Fibre couplers are shipped with their four ports closed, and the installer throws the closures away. Design one closure that suits every port.
- At the bottom of each port a hollow boss stands 3.4 mm out from the end wall. It is 2.96 mm across at the wall and 2.90 mm at the tip, whose edge is chamfered 0.2 mm. Its bore must stay clean.
- The pocket round the boss is 4.60 mm square at its narrowest.
- The port's mouth lies 13.95 mm from the end wall at one end of the coupler and 10.45 mm at the other.
- Ports sit side by side at 6.25 mm pitch, all closed at once.
- Nothing may reach beyond 18 mm from the end wall.
- Two fingers pull it off with 1 to 15 N, and it must not drop out in transit.
- It sees −40 to +75 °C.
- Two million are needed a year, as cheaply as possible.

Gripping the boss, not the pocket, lets one plug fit both depths and covers the bore directly. The deeper port sets the length: at 16.4 mm the plug stands 2.45 mm out of it. The grip flares to 5.7 mm, which leaves 0.55 mm between neighbours.

LDPE is soft enough to give on the boss without marking it. Two million a year pay for a 32-cavity injection mould, so the shape is a straight pull: parted at the rim, with a fixed pin in each half and no slides. The stem tapers from 4.5 to 4.25 mm for draft and stays clear of the pocket.

The socket itself clears the boss by 0.08 mm. Three ribs, 0.9 mm wide, stand about 0.13 mm tight on it, measured on diameter, and bend the 0.65 mm wall between them, which is gentler than stretching a full ring. I estimate 5 N to pull, to be tested. A hollow in the grip end keeps the section from becoming a thick lump.

The part in CadQuery (millimetres):

```python
"""Dust plug."""

import cadquery as cq

PLUG_LENGTH, GRIP_D, RIM, FLARE, RIM_BLEND, HOLLOW_D = 16.4, 5.7, 0.6, 1.4, 0.2, 3.1
STEM_D, STEM_END_D = 4.5, 4.25
HOLLOW_END_D, HOLLOW_DEPTH = 2.2, 8.0
SOCKET_MOUTH, SOCKET_D, SOCKET_DEPTH, SOCKET_END_D, SOCKET_END = 3.04, 2.98, 3.4, 2.0, 6.0  # clear of the boss
SEAT_D, SEAT_FROM, SEAT_WIDTH = 2.78, 2.0, 0.9  # three ribs stand 0.13 tight on the boss and bend the wall between them: about 5 N to pull
SEAT = [(0, SOCKET_MOUTH / 2), (SEAT_FROM, SEAT_D / 2), (SOCKET_END, SEAT_D / 2), (SOCKET_END, SOCKET_MOUTH / 2)]  # a rib's side outline


def turned(outline):
    """A half outline, revolved about the X axis."""
    return cq.Workplane("XY").polyline(outline).close().revolve(360, (0, 0, 0), (1, 0, 0))


floor = PLUG_LENGTH - HOLLOW_DEPTH
plug = turned([(0, 0), (PLUG_LENGTH, 0), (PLUG_LENGTH, GRIP_D / 2), (PLUG_LENGTH - RIM, GRIP_D / 2),
               (PLUG_LENGTH - RIM - FLARE, STEM_D / 2), (0, STEM_END_D / 2)])  # stem and flared grip
plug = plug.edges(cq.selectors.RadiusNthSelector(-1)).fillet(RIM_BLEND)
plug = plug.cut(turned([(0, 0), (SOCKET_END, 0), (SOCKET_END, SOCKET_END_D / 2), (SOCKET_DEPTH, SOCKET_D / 2),
                        (0, SOCKET_MOUTH / 2)]))  # socket
plug = plug.cut(turned([(floor, 0), (PLUG_LENGTH, 0), (PLUG_LENGTH, HOLLOW_D / 2), (floor, HOLLOW_END_D / 2)]))  # hollow in the grip

rib = cq.Workplane("XZ").polyline(SEAT).close().extrude(SEAT_WIDTH / 2, both=True)
for turn in (0, 120, 240):  # ribs that grip the boss
    plug = plug.union(rib.rotate((0, 0, 0), (1, 0, 0), turn))

result = plug
```
